A camera head pans on one servo and tilts on another. This is the right half of the yoke that grips the pan servo and carries the tilt axis. Origin: tilt axis at the head's middle plane; x right, y forward, z up; mm.

- Pan servo, shaft down: case 22.8 × 12.2, from z −29.8 to −7.6, centred at y = −21.8; ears 32.3 long, between z −25.5 and −23.1. It must not move in the yoke.
- The left half meets this one at x = 0 and is screwed to it from the left; its screws reach x = 6.7.
- Tilt horn: inner face at x = 16.3, 1.4 thick. Its 7 hub reaches in to x = 13.6; its arm points back, with a 4.2 wide end at 12.3. It takes 1.2 screws at 6.3 and 10.3.
- The tilt servo reaches x = 13.1. The cradle's lower edge sweeps a 13.2 radius within x = ±12.
- The pan servo's lead, 3.3 × 1.1, leaves the case in front and turns back along its right side, over the yoke's floor and under the cradle's sweep. The camera's flat cable passes between the two servos.
- The fixed foot ends at z = −30.7.
- Torque on the horn: 150 N mm. 6,000 a year.

Splitting the yoke through the servo's middle lets two simple mouldings grip it without straps. This half is ABS. Its pocket follows half of the case and the ears, and it stops 0.1 mm short of the middle plane, so the screws pull the halves onto the servo before they meet.

The screws and two 1.2 mm dowels lie above the ears, where the box is solid beyond the ends of the case. The pilot holes suit 2 mm tapping screws.

The floor is at z = −17.2, 4 mm below the cradle's 13.2 mm sweep, so the pan servo's lead passes between them even on edge, 3.3 mm high. From it a 2.5 mm arm rises with its inner face at x = 13.8, 0.7 mm clear of the tilt servo.

The horn lies on the arm's outer face inside a rim 1.6 mm high, which takes the torque: 150 N mm at 12.3 mm is 12 N. Two small screws from inside only keep the horn in place, and their heads are sunk 1.1 mm. The arm has a window.

CAD program (build123d, mm):

```python
"""Yoke right."""

import math
from build123d import *

UP = (Align.CENTER, Align.CENTER, Align.MIN)
DOWN = (Align.CENTER, Align.CENTER, Align.MAX)
SIDES = (-1, 1)  # left, right
DRAFT = 0.6  # degrees, on ribs and in pockets
SHUT_DRAFT = 2.2  # degrees, where the halves of a mould close on each other
LEAD_IN = 0.3
MOUNT_TAPPER, SHORT_TAPPER, LONG_TAPPER, YOKE_TAPPER = ((2, length, 3.8, 1.66) for length in (5, 6, 8, 16))
ARM_TAPPER, HORN_TAPPER = ((1.2, length, 2.3, 1) for length in (3, 4))
TAPPER_PILOT = 1.6
HORN_CLEAR = 1.4
MOTOR_H = 10
WHEEL_D = 42
AXLE_Z = WHEEL_D / 2
DECK_T = 1.6
POST_L = 38
LOWER_TOP = AXLE_Z - MOTOR_H / 2
UPPER_Z = LOWER_TOP + POST_L
UPPER_TOP = UPPER_Z + DECK_T
SERVO_L = 22.8
SERVO_W = 12.2
SERVO_UP = 6.7
SERVO_EARS = 32.3
SERVO_EAR_T = 2.4
COLLAR_H = 4.3
SERVO_MID = SERVO_W / 2 - SERVO_L / 2
SPLINE_H = 3.2
SPLINE_END = SERVO_UP + COLLAR_H + SPLINE_H
HORN_T = 1.4
HORN_HUB_D = 7
HORN_TIP_D = 4.2
HORN_PLAY = 0.1
HORN_HOLES = [4.3 + 2 * k for k in range(5)]
HORN_SCREWS = HORN_HOLES[1::2]
PAN_Y = -2
FOOT_T = 3
PAN_SERVO_Z = UPPER_TOP + FOOT_T + HORN_T + SPLINE_END  # the servos stay 2 mm apart at every tilt, and the camera cable slides between them
TILT_Y, TILT_Z = 14.5, 97.3
ARM_X, ARM_T, ARM_R, ARM_KNEE, ARM_FRONT = 16.3, 2.5, 4.7, (-15.4, 3.5), -4.4
BOX_X, BOX_BOTTOM, BOX_R, YOKE_FLOOR, YOKE_UNDER, YOKE_BEND, YOKE_HEEL = 9.3, -27.2, 1.5, -17.2, -19, -15.3, -17.5
BOX_Y = PAN_Y + SERVO_MID - TILT_Y
BOX_REAR = 2 * BOX_Y - ARM_FRONT
YOKE_WINDOW = [(-9.7, -13.6), (-9.7, -4.4), (-15.6, -4.4), (-26, -13.6)]
YOKE_RIBS, RIB_T = (-15, -29.5), 1.2
YOKE_SCREW_Z, YOKE_PITCH, DOWEL_Z, DOWEL_PITCH, DOWEL_D, DOWEL_L = -20.8, 30.8, -19.2, 26.4, 1.2, 1.6  # above the pan servo's ears
YOKE_JOINS, DOWELS = ([BOX_Y + j * pitch / 2 for j in SIDES] for pitch in (YOKE_PITCH, DOWEL_PITCH))
POCKET_H, POCKET_WALL, SERVO_PLAY = 1.6, 1, 0.1
YOKE_GAP = 0.2  # between the halves when both touch the servo; the screws draw it shut
HORN_SCREW_SINK = 1.1


def slope(degrees):
    return math.tan(math.radians(degrees))


def pilot_hole(deep):
    """What a drafted core pin leaves for a 2 mm tapping screw, from z = 0 down."""
    taper = deep * slope(DRAFT) / 2
    with BuildPart() as hole:
        Cone(TAPPER_PILOT / 2 - taper, TAPPER_PILOT / 2 + taper, deep, align=DOWN)
    return hole.part


def lead_in(outline, plane):
    """The chamfer at the mouth of a pocket of this outline, which opens toward the plane's z."""
    with BuildPart() as mouth:
        with BuildSketch(plane):
            add(outline)
        extrude(amount=-LEAD_IN, taper=45)
    return mouth.part


def horn_outline(play):
    """The single-arm horn, its arm toward -x."""
    hub, tip, reach = HORN_HUB_D / 2 + play, HORN_TIP_D / 2 + play, HORN_HOLES[-1]
    lean = math.asin((hub - tip) / reach)
    s, c = math.sin(lean), math.cos(lean)
    with BuildSketch() as horn:
        with BuildLine():
            ThreePointArc((-hub * s, -hub * c), (hub, 0), (-hub * s, hub * c))
            Line((-hub * s, hub * c), (-reach - tip * s, tip * c))
            ThreePointArc((-reach - tip * s, tip * c), (-reach - tip, 0), (-reach - tip * s, -tip * c))
            Line((-reach - tip * s, -tip * c), (-hub * s, -hub * c))
        make_face()
    return horn.sketch


def yoke_section():
    """The inner face of a yoke half, as x and z: the floor, the slope and the arm."""
    inner, fall = ARM_X - ARM_T, slope(SHUT_DRAFT)
    return [(0, YOKE_FLOOR - (inner - 3) * fall), (inner - 3, YOKE_FLOOR), (inner, YOKE_FLOOR + 3), (inner, 2 * ARM_R)]


def yoke_blank():
    """A yoke half's side view, drawn out to its width; it lies at +x, with the tilt axis through its origin."""
    crown = math.atan2(ARM_KNEE[1], ARM_KNEE[0]) - math.acos(ARM_R / math.hypot(*ARM_KNEE))  # where the top edge leaves the round end
    top = (ARM_R * math.cos(crown), ARM_R * math.sin(crown))
    with BuildPart() as blank:
        with BuildSketch(Plane.YZ) as side:
            with BuildLine():
                Polyline((0, -ARM_R), (ARM_FRONT, -ARM_R), (ARM_FRONT, BOX_BOTTOM), (BOX_REAR, BOX_BOTTOM), (BOX_REAR, YOKE_HEEL), ARM_KNEE, top)
                ThreePointArc(top, (ARM_R, 0), (0, -ARM_R))
            make_face()
            fillet(side.vertices().group_by(Axis.Y)[0], BOX_R)
            fillet(side.vertices().sort_by_distance((*ARM_KNEE, 0))[0], 3)
            fillet(side.vertices().sort_by_distance((ARM_FRONT, -ARM_R, 0))[0], 1.8)
            offset(amount=ARM_X * slope(SHUT_DRAFT), kind=Kind.INTERSECTION)
        extrude(amount=ARM_X, taper=SHUT_DRAFT)
    return blank.part


def yoke_half():
    """What both halves share."""
    ears, heel = PAN_SERVO_Z - TILT_Z, ARM_X + YOKE_UNDER - YOKE_BEND
    with BuildPart() as half:
        add(yoke_blank())
        with BuildSketch(Plane.XZ):
            Polygon(*yoke_section(), (0, 2 * ARM_R), align=None)
            Polygon((BOX_X, 2 * BOX_BOTTOM), (ARM_X, 2 * BOX_BOTTOM), (ARM_X, YOKE_BEND), (heel, YOKE_UNDER), (BOX_X, YOKE_UNDER - 0.15), align=None)
        extrude(amount=-2 * BOX_REAR, both=True, mode=Mode.SUBTRACT)
        with BuildSketch(*[Plane.XZ.offset(-y) for y in YOKE_RIBS]):
            Polygon((BOX_X, YOKE_UNDER - 2.4), (heel - 0.3, YOKE_UNDER), (BOX_X, YOKE_UNDER), align=None)
        extrude(amount=RIB_T / 2, both=True)
        with BuildSketch(Plane.YZ.offset(ARM_X)) as window:
            Polygon(*YOKE_WINDOW, align=None)
            fillet(window.vertices(), 0.9)
        extrude(amount=-ARM_T - 1, taper=DRAFT, mode=Mode.SUBTRACT)
        grip = SERVO_W / 2
        play = 2 * SERVO_PLAY + 2 * grip * slope(DRAFT)
        seat = Plane.YZ.shift_origin((0, BOX_Y, ears - SERVO_EAR_T / 2))
        for length, height in ((SERVO_L + play, 16), (SERVO_EARS + play + 0.2, SERVO_EAR_T + play)):  # seat for the pan servo's case and ears
            with BuildSketch(seat):
                Rectangle(length, height)
            extrude(amount=grip, taper=DRAFT, mode=Mode.SUBTRACT)
            with BuildSketch(seat.offset(YOKE_GAP / 2)):
                Rectangle(length + 2 * LEAD_IN, height + 2 * LEAD_IN)
            extrude(amount=LEAD_IN + 0.1, taper=45, mode=Mode.SUBTRACT)
        split(bisect_by=Plane.YZ.offset(YOKE_GAP / 2))
    return half.part


with BuildPart() as yoke:
    add(yoke_half())
    with BuildSketch(Plane.YZ.offset(ARM_X)):  # rim round the horn
        add(horn_outline(HORN_PLAY + POCKET_WALL))
        add(horn_outline(HORN_PLAY), mode=Mode.SUBTRACT)
    extrude(amount=POCKET_H)
    add(lead_in(horn_outline(HORN_PLAY + LEAD_IN), Plane.YZ.offset(ARM_X + POCKET_H)), mode=Mode.SUBTRACT)
    with Locations(Plane(origin=(ARM_X - ARM_T, 0, 0), x_dir=(0, -1, 0), z_dir=(-1, 0, 0))):
        Cone(HORN_HUB_D / 2 + 1.5 * HORN_PLAY, HORN_HUB_D / 2 + HORN_PLAY, ARM_T, align=DOWN, mode=Mode.SUBTRACT)
        with Locations(*[(r, 0) for r in HORN_SCREWS]):
            CounterBoreHole(HORN_CLEAR / 2, ARM_TAPPER[2] / 2 + 0.1, HORN_SCREW_SINK, ARM_T)
    with Locations(Plane(origin=(YOKE_GAP / 2, 0, 0), x_dir=(0, -1, 0), z_dir=(-1, 0, 0))):
        with Locations(*[(-y, YOKE_SCREW_Z) for y in YOKE_JOINS]):
            add(pilot_hole(YOKE_TAPPER[1] - BOX_X + 1), mode=Mode.SUBTRACT)
        with Locations(*[(-y, DOWEL_Z) for y in DOWELS]):
            Cylinder(DOWEL_D / 2, DOWEL_L, align=UP)
    chamfer(yoke.edges().group_by(Axis.X)[0], LEAD_IN)

result = yoke.part
```
